An underwater inspection vehicle stands on two upright plates that tie its floor to its deck. This is the starboard one. Datum: x aft from the lift point, z up from the ground.
- Floor edge: z 5 to 30, M8 threads at z 17.5, x −435, −353, −271, 288, 394, 500.
- Deck edge: z 375 to 400, M8 threads at z 387.5, x −516, −384, −252, 268, 374, 480.
- M6 screws at x ±130, z 26 (steel beams) and x ±33, z 422 and 489 (thruster bracket, 350 N).
- Name plate 170 × 35 outside, centred at z 388, M5 screws at x ±66.
- A thruster's jet, 260 × 150, crosses at x −200, z 208. Keep its middle open.
- Room: x −640 to 590, z 0 to 605.
- 3.7 kN when set down hard.
- Seawater; no weight added in water; nothing to cut the tether or catch on steel.
- 20 a year.

The plate must be a skid, a brace and a bumper, and weigh nothing in water. Polypropylene is lighter than seawater and does not corrode, so I rout the plate from 25 mm sheet, with no tooling to pay back over 20 a year.

It is 1115 long and 555 high. Five windows open it to the jet and to flooding. Between the three lower ones two slanting struts form an A, each about 43 wide. Even if one strut took the whole 3.7 kN, it would see 3.9 kN along its slope on about 43 × 25, or under 4 MPa. The forward strut clips the jet's aft edge; the middle passes freely.

A 41 mm strip between upper and lower windows carries the deck's screws, and a 48 mm sill carries the floor's. M8 heads sit on washers in counterbores 17 wide and 10 deep, so none of them stands out to catch. All outer and window edges are rounded to 6 mm for the tether. The name plate's two M5 threads are blind, 12 deep.

The part in CadQuery (millimetres):

```python
"""Starboard side plate: the port one mirrored, so that its outer face lies underneath, at z = -25."""

import cadquery as cq

PITCH = {3: 0.5, 4: 0.7, 5: 0.8, 6: 1.0, 8: 1.25, 12: 1.75}
CLEAR = {3: 3.4, 4: 4.5, 5: 5.5, 6: 6.6, 8: 9.0, 12: 13.5}
SINK = {5: (11, 7), 6: (13, 9), 8: (17, 10), 12: (25, 15)}  # counterbores for an ISO 4762 head on its washer: diameter, depth
PLATE = 25
EDGE_R = 6
FLOOR_Z, DECK_Z = 5, 375
SILL, LINTEL, SLOT_FOOT = 48, 372, 413
SIDE = [(-505, 0, 40), (545, 0, 45), (545, 530, 70), (-30, 555, 600), (-425, 555, 30), (-490, 490, 25), (-570, 490, 28), (-570, 168, 80)]
SIDE_WINDOWS = [
    [(-474, SILL, 14), (-159, SILL, 35), (-51, LINTEL, 35), (-527, LINTEL, 22), (-527, 178, 60)],
    [(-114, SILL, 25), (114, SILL, 25), (0, 390, 25)],
    [(159, SILL, 18), (500, SILL, 35), (500, LINTEL, 30), (51, LINTEL, 30)],
    [(-488, SLOT_FOOT, 10), (-125, SLOT_FOOT, 51), (-125, 518, 51), (-388, 518, 25)],
    [(115, SLOT_FOOT, 49), (497, SLOT_FOOT, 42), (497, 500, 42), (115, 518, 49)],
]
FLOOR_BOLTS = [-435 + 82 * k for k in range(3)] + [288 + 106 * k for k in range(3)]
DECK_BOLTS = [-516 + 132 * k for k in range(3)] + [268 + 106 * k for k in range(3)]
BRACKET_BOLTS = [(y, z) for y in (-33, 33) for z in (422, 489)]
NAME_PLATE_Z = 388
NAME_SCREW_Y = 66
BEAM_Y = 130
BEAM_THICK = 12
BEAM_Z = 20


def outline(corners):
    """A flat face from its corners."""
    points = [c[:2] for c in corners]
    sketch = cq.Sketch().polygon(points + points[:1])
    for x, y, size in corners:
        sketch = sketch.reset().vertices(cq.selectors.NearestToPointSelector((x, y, 0))).fillet(size)
    return sketch.reset()


def tap(body, points, size, depth):
    """A blind thread, and the core hole that runs three pitches further."""
    body = body.pushPoints(points).hole(size, depth)
    return body.pushPoints(points).hole(size - PITCH[size], depth + 3 * PITCH[size])


def counterbore(body, points, size):
    return body.pushPoints(points).cboreHole(CLEAR[size], *SINK[size])


SIDES = (1, -1)


def make_port_side_plate():
    """Drawn flat: x runs aft, y up, and the outer face is on top."""
    plate = cq.Workplane("XY").placeSketch(outline(SIDE)).extrude(PLATE)
    for window in SIDE_WINDOWS:
        plate = plate.cut(cq.Workplane("XY").placeSketch(outline(window)).extrude(PLATE))
    plate = plate.faces("|Z").edges().fillet(EDGE_R)

    plate = plate.faces(">Z").workplane(origin=(0, 0, PLATE))
    plate = counterbore(plate, [(y, FLOOR_Z + PLATE / 2) for y in FLOOR_BOLTS] + [(y, DECK_Z + PLATE / 2) for y in DECK_BOLTS], 8)
    plate = counterbore(plate, BRACKET_BOLTS + [(s * BEAM_Y, BEAM_Z + BEAM_THICK / 2) for s in SIDES], 6)
    return tap(plate, [(s * NAME_SCREW_Y, NAME_PLATE_Z) for s in SIDES], 5, 12)


result = make_port_side_plate().mirror("XY")
```
